- 400 needed a year, four in each serving robot.
- The post guides a sprung drive unit up and down and ties two chassis plates together.
- The plates' facing surfaces are 81.5 mm apart. Each is 6.35 mm thick with a 6.6 mm hole on the post's axis, for an M6 x 20 screw.
- The drive unit slides on PTFE-lined bushes of 12.06 mm bore, two to a post, 36 mm apart between centres. At mid-travel the middle of the pair is 34 mm above the lower plate; from there it moves 4.5 mm up and 4 mm down.
- A spring, 13.6 mm inside, and a rubber washer, 11.6 mm inside, go round the post.
- With the wheel hard up against its stop, each bush presses sideways with about 170 N, the two in opposite directions.
- The post is close to a mopped floor and gets no regular greasing.

The bushes need a smooth, rust-free surface, and bright 12 mm stainless bar already has one. I therefore keep the bar's skin as the running face and turn only the ends. In the 12.06 mm bushes that leaves 0.06 mm of play.

The post is cut to 81.5 mm, faced square and chamfered 0.5 mm, so that it also sets the distance between the plates. Each end is tapped M6, 20 mm deep. A 20 mm screw through a 6.35 mm plate engages 13.65 mm and cannot reach the bottom.

The opposed 170 N forces make a couple of 6.1 N m, which the ends hold with 75 N each. At the upper stop one bush is 25 mm from the post's end, which bends the post by 75 x 0.025 = 1.9 N m. Even a section weakened by the thread would see only about 12 MPa. Both ends are alike, so the post can't be fitted the wrong way up.

The model, in CadQuery:

```python
"""Guide post."""

import cadquery as cq

PITCH = {3: 0.5, 4: 0.7, 5: 0.8, 6: 1, 8: 1.25}
TAP_DRILL = {3: 2.5, 4: 3.3, 5: 4.2, 6: 5, 8: 6.8}
FLOOR_TOP = 28.5
CASTOR_H = 100
PILLAR_TAP = 20
PACKER_T = 10
POST_D = 12


def tapped_hole(places, m, depth):
    """A blind thread at the places in hand, drilled three pitches deeper."""
    return places.cboreHole(TAP_DRILL[m], m, depth, depth + 3 * PITCH[m])


CASTOR_DECK_Z = CASTOR_H + PACKER_T
LOWER_PILLAR_L = CASTOR_DECK_Z - FLOOR_TOP
d = POST_D
length = LOWER_PILLAR_L

pillar = cq.Workplane("XY").circle(d / 2).extrude(length).edges("%CIRCLE").chamfer(0.5)
for end in (">Z", "<Z"):
    pillar = tapped_hole(pillar.faces(end).workplane(), 6, PILLAR_TAP)

result = pillar
```
